We need the side plate that supports the left ankle joint opposite its drive. It screws onto the inner face of the lower leg link; take that face and the joint axis as datum.

- The shin brings a 15 mm journal, 9 long from the face, which turns through 40° under up to 510 N.
- Lugs inside the shin's hub must meet a cushioned post, 11 across and 23 below the axis, standing 1 to 7 past the face. The drive may push against it with 107 N m.
- The foot's crank turns 131 below, 1 past the face. Its eight M4 heads, on a 28 circle, stand 4 proud toward you. Its arm points back, swings 28° each way and needs two similar posts at radius 31, 59° above and below. Its drive may push against them with 70 N m.
- Link threads, M4: 27 forward at 106 and 158 below; 12 forward and 12 back at 170 below.
- Cable guard, M3: 28.2 forward at 43 and 51 below.
- An 8 mm cable is tied to the rear edge, 42 below.

Ten a year.

Three jobs meet in one plate: a bearing seat, three end stops and room for the crank. I mill it from 7075, 11 mm thick.

The journal gets a 6902 ball bearing in a 7 mm deep seat, with a 24 mm hole behind it that leaves a shoulder for the outer ring.

The posts are 8 mm steel dowels pressed into 7.98 mm bores, with sleeves on their ends. Driven at peak, the ankle's post takes 107 / 0.023 = 4.7 kN, so it keeps a 16 mm boss in the 8 mm deep pocket. Most of that force returns through the bearing and overloads it, so software must stop the joint first.

The crank pushes its upper post toward that pocket with at least 70 / 0.031 = 2.3 kN. The pocket therefore ends 96 mm below the joint axis, which leaves 4.4 mm to the post's bore; ending at 100 it would leave only 0.4 mm.

The crank's screw heads reach 3 mm past the link's face into the plate. They sweep a circle of 35 mm, so a 40 mm window clears them.

Elsewhere the pocket leaves a 3 mm web, and 1.5 mm under the shallow outer recesses. The M4 heads are sunk.

CAD program (CadQuery, mm):

```python
"""Left ankle cheek. The joint's axis is y = z = 0, with y to the back and z up; the link's face is x = 65, and the plate reaches from there down to x = 54."""

import math
import cadquery as cq

R10 = 5.2
RACE_FIT = 0.008                                        # interference of a ball bearing's ring: k5 and N7
LEAD = 0.4                                              # lead-in chamfer
PITCH = {2: 0.4, 2.5: 0.45, 3: 0.5, 4: 0.7, 5: 0.8, 6: 1}
CLEARANCE = {2: 2.4, 2.5: 2.9, 3: 3.4, 4: 4.5, 5: 5.5, 6: 6.6}
COUNTERBORE = {2: 4.4, 2.5: 5.5, 3: 6.5, 4: 8, 5: 9.5, 6: 11}


def polar(radius, angle):
    return radius * math.cos(math.radians(angle)), radius * math.sin(math.radians(angle))


def side(x, y=0, z=0):
    """A workplane for a side view: (y, z)."""
    return cq.Workplane("YZ", origin=(x, y, z))


def seat_bore(d, floor, mouth):
    """A bore with a lead-in at its mouth."""
    r = d / 2
    return (
        cq.Workplane("XY")
        .polyline([(floor, 0), (floor, r), (mouth - LEAD, r), (mouth, r + LEAD), (mouth, 0)])
        .close()
        .revolve(360, (0, 0, 0), (1, 0, 0))
    )


def tapped_hole(place, d, length, grip):
    """Blind holes run on past the screw's tip and end in the drill's point. The hole opens towards +y at place."""
    r, core = d / 2, (d - PITCH[d]) / 2
    thread = grip - length - 2 * PITCH[d]
    floor = thread - 2 * PITCH[d]
    tip = floor - core / math.tan(math.radians(70))
    return (
        cq.Workplane("XY", origin=place)
        .polyline([(0, 0.5), (r, 0.5), (r, thread), (core, thread), (core, floor), (0, tip)])
        .close()
        .revolve(360, (0, 0, 0), (0, 1, 0))
    )


IDLER_BEARING = (15, 19.2, 28, 7)
STOP_BORE = 7.98                                        # P7, so that the dowel is tight
BUMPER_REACH = 23                                       # from the joint's axis
CLAMP_FOOT = 2                                          # thickness
IDLER_SEAT = IDLER_BEARING[2] - RACE_FIT

CHEEK_X = (54, 65)
THICKNESS = CHEEK_X[1] - CHEEK_X[0]
LEG_HALF = 33
FOOT_DRIVE_Z = -131
ANKLE_CHEEK_SCREWS = [(-27, -106), (-27, -158), (-12, -170), (12, -170)]
GRILLE_SCREWS = [(-28.2, z) for z in (-43, -51)]
CRANK_STOPS = [polar(31, s * 59) for s in (1, -1)]      # from the crank's axis
ANKLE_CLAMP = (sum(CHEEK_X) / 2, LEG_HALF + 1, -42)


def cheek_faces(body, low):
    """Bearing seat, two recesses outside, and the pocket inside."""
    outer, inner = CHEEK_X
    body = (
        body.cut(seat_bore(IDLER_SEAT, inner - IDLER_BEARING[3], inner))
        .cut(side(outer).circle(24 / 2).extrude(THICKNESS))
        .cut(side(outer).circle(46 / 2).extrude(1.5))
    )
    for z0, z1 in ((-60, -34), (low + 4, -68)):
        recess = side(outer, 0, (z0 + z1) / 2).rect(30, z1 - z0).extrude(1.5).edges("|X").fillet(R10)
        body = body.cut(recess)

    floor = outer + 3
    depth = inner - floor
    pocket = (
        side(floor)
        .moveTo(30, 0)
        .lineTo(30, -37)
        .lineTo(23, -37)
        .lineTo(23, -57)
        .lineTo(30, -57)
        .lineTo(30, low)
        .lineTo(-30, low)
        .lineTo(-30, -57)
        .lineTo(-23, -57)
        .lineTo(-23, -37)
        .lineTo(-30, -37)
        .lineTo(-30, 0)
        .threePointArc((0, 30), (30, 0))
        .close()
        .extrude(depth)
        .edges("|X")
        .filter(lambda e: abs(e.Center().y) > 29 and e.Center().z < -30)
        .fillet(R10)
    )
    island = (
        side(floor)
        .circle(35 / 2)
        .extrude(depth)
        .union(side(floor, 0, -BUMPER_REACH).circle(16 / 2).extrude(depth))
        .edges("|X")
        .filter(lambda e: abs(e.Center().y) < 6 and -18 < e.Center().z < -16)
        .fillet(R10)
    )
    return body.cut(pocket.cut(island)).cut(
        side(outer, 0, -BUMPER_REACH).circle(STOP_BORE / 2).extrude(THICKNESS)
    )


half = LEG_HALF + 1
piece = (
    side(CHEEK_X[0])
    .moveTo(half, 0)
    .lineTo(half, -164)
    .lineTo(22, -178)
    .lineTo(-22, -178)
    .lineTo(-half, -164)
    .lineTo(-half, 0)
    .threePointArc((0, half), (half, 0))
    .close()
    .extrude(THICKNESS)
    .edges("|X")
    .edges("<Z")
    .fillet(5)
    .edges("|X")
    .filter(lambda e: abs(e.Center().z + 164) < 0.1)
    .fillet(8)
    .faces("<X")
    .edges()
    .chamfer(2)
)
piece = cheek_faces(piece, -96)     # leaves a wall of 4.4 over the upper crank post

crank_rise = math.sqrt(29**2 - 8**2)
crank_pocket = (
    side(CHEEK_X[0] + 3, 0, FOOT_DRIVE_Z)
    .moveTo(8, -crank_rise)
    .lineTo(8, crank_rise)
    .threePointArc((-29, 0), (8, -crank_rise))
    .close()
    .extrude(THICKNESS - 3)
    .edges("|X")
    .fillet(R10)
)
crank = side(CHEEK_X[0], 0, FOOT_DRIVE_Z)
piece = (
    piece.cut(crank_pocket)
    .cut(crank.pushPoints(CRANK_STOPS).circle(STOP_BORE / 2).extrude(THICKNESS))
    .cut(crank.circle(40 / 2).extrude(THICKNESS))       # the crank's screws turn in here
)

outside = cq.Workplane("ZY", origin=(CHEEK_X[0], 0, 0))
piece = (
    piece.copyWorkplane(outside)
    .pushPoints([(z, y) for y, z in ANKLE_CHEEK_SCREWS])
    .cboreHole(CLEARANCE[4], COUNTERBORE[4], 5)
    .copyWorkplane(outside)
    .pushPoints([(z, y) for y, z in GRILLE_SCREWS])
    .cboreHole(CLEARANCE[3], COUNTERBORE[3], 3.5)
    .cut(tapped_hole(ANKLE_CLAMP, 3, 8, CLAMP_FOOT))
)

result = piece
```
